Pivot pin wanted, 50 a year, for the upper base joint of a hand-moved arm. It passes through a steel fork 40 mm thick with a 22 mm slot in the middle; both cheeks are bored 10 H7. A bar 20 mm thick swings on it by 45 degrees each way in two dry bronze bushes, also bored 10 H7.

The pin must not turn in the fork. On the far side a cap, 20 mm across and 4.8 mm thick, is held by a countersunk M6 x 16 screw along the pin's axis. Tightening that screw, with about 8 N m, must neither pinch the fork nor spin the pin. On the near side there is 10 mm of room beyond the fork.

When someone leans on the arm at its stop, the bar loads the pin with 1.4 kN. The air is clean and dry, and no oil may be used.

Dry bronze needs a hard, smooth journal, so the pin is 42CrMo4, turned, induction hardened and ground to 9.97 mm, for 0.03 mm of running play.

Bending is mild. With 1.4 kN over the middle 20 mm and supports 31 mm apart, the moment is 1400 / 4 x (31 - 10) = 7.4 N m, or 75 MPa in 10 mm.

Under the 20 mm head a land of 10.03 mm is pressed into the near cheek. It is estimated to hold 16 N m, twice what the screw puts in. A relief 0.8 mm wide lets the wheel grind land and journal in one holding.

The shank is 40.2 mm long, so the cap seats on the pin and stays 0.2 mm off the cheek. The fork can't be pinched. The M6 thread is 13 mm deep for the 11 mm of screw that reaches it.

The model, in CadQuery:

```python
"""Base pin."""

import cadquery as cq

LEAD_IN = 0.5  # chamfer on the head, the land and the shank's end
RUNNING_PLAY = 0.03
BASE_THICK = 40
PIN_D, HEAD_D, PIN_OVERALL = 10, 20, 50
JOURNAL = PIN_D - RUNNING_PLAY
CAP_GAP = 0.2  # the cap stands clear of its cheek
BASE_HEAD = (PIN_OVERALL - BASE_THICK) / 2
BASE_SHANK = BASE_THICK + CAP_GAP
RELIEF_D, RELIEF_WIDTH = 9.4, 0.8  # grinding relief under the head
LAND_D = 10.03
BASE_LAND = 5.8
CAP_THREAD, CAP_THREAD_DEPTH = 6, 13
PITCH = {5: 0.8, 6: 1, 8: 1.25, 10: 1}
TAP_DRILL = {5: 4.2, 6: 5, 8: 6.8, 10: 9}
TAP_RUN_OUT = 2  # pitches of drilled hole below a blind thread


def pin_section(head, shank, land):
    """Origin under the head, shank along Z. The press land ends at land."""
    r, c = JOURNAL / 2, LEAD_IN
    return cq.Workplane("XZ").polyline([
        (0, -head), (HEAD_D / 2 - c, -head), (HEAD_D / 2, c - head), (HEAD_D / 2, 0), (RELIEF_D / 2, 0), (RELIEF_D / 2, RELIEF_WIDTH),
        (LAND_D / 2, RELIEF_WIDTH), (LAND_D / 2, land - c), (r, land), (r, shank - c), (r - c, shank), (0, shank)]).close()


result = (
    pin_section(BASE_HEAD, BASE_SHANK, BASE_LAND)
    .revolve(360, (0, 0, 0), (0, 1, 0))
    .faces(">Z").workplane()
    .hole(CAP_THREAD, CAP_THREAD_DEPTH)
    .faces(">Z").workplane()
    .hole(TAP_DRILL[CAP_THREAD], CAP_THREAD_DEPTH + TAP_RUN_OUT * PITCH[CAP_THREAD])
)
```
